Behind a magazine lift, a laser sensor sits in an upright steel bar, 3 mm thick, 96 mm high without its two cable cleats and 492 mm wide at its widest, but only 452 mm from 20 to 61 mm above its lower edge. We need a ledge on the bar's rear face that shields the sensor's tail from knocks from below and keeps the thin bar from flexing fore and aft. From the bar's lower edge and middle, the sensor's axis is 62 mm up and 55 mm to one side. Its body reaches 25 mm behind the bar and the plug on it 30 mm further, and its lock nut, 23 mm across flats, must stay within reach of a spanner. The ledge should span the bar's whole width. Nothing else stands close behind. It is a dry indoor place, and the yearly number is 80.

A flat strip will do, laser-cut from S235, welded square to the bar and powder coated with it. It is 504 × 60 × 3 mm.

The depth of 60 mm covers the sensor's body and its plug, which ends 55 mm behind the bar, with 5 mm to spare. A strip 30 mm deep would cover the 25 mm body, but leave 25 mm of the plug open to knocks from below. The depth also does the stiffening. On edge to the bending, the strip has 3 × 60³ / 12 = 54,000 mm⁴, where the bar alone has 96 × 3³ / 12 = 216 mm⁴.

Its top lies 33 mm above the bar's lower edge, 29 mm under the sensor's axis. The lock nut's corners reach about 13 mm down, so some 15 mm stay free for a spanner. The length passes the bar's widest part by 6 mm at each end. At the strip's own height the bar is narrower, and 26 mm at each end stand free. It needs no holes or bends.

The part in build123d (millimetres):

```python
"""Sensor shelf. Its top lies on z = 0, 33 above the bar's lower edge, and the bar's rear face on y = 0; 885 is the top's height above the floor."""

from build123d import *

SENSOR_BAR = (492, 3)
SENSOR_SHELF = (504, 60, 885)  # its depth takes in the sensor's plug, which ends at 55


def both(size, about=0):
    return about - size, about + size


def block(xs, ys, zs, mode=Mode.ADD):
    with Locations(tuple(sum(span) / 2 for span in (xs, ys, zs))):
        Box(*(abs(b - a) for a, b in (xs, ys, zs)), mode=mode)


with BuildPart() as part:
    block(both(SENSOR_SHELF[0] / 2), (0, SENSOR_SHELF[1]), (-SENSOR_BAR[1], 0))

result = part.part
```
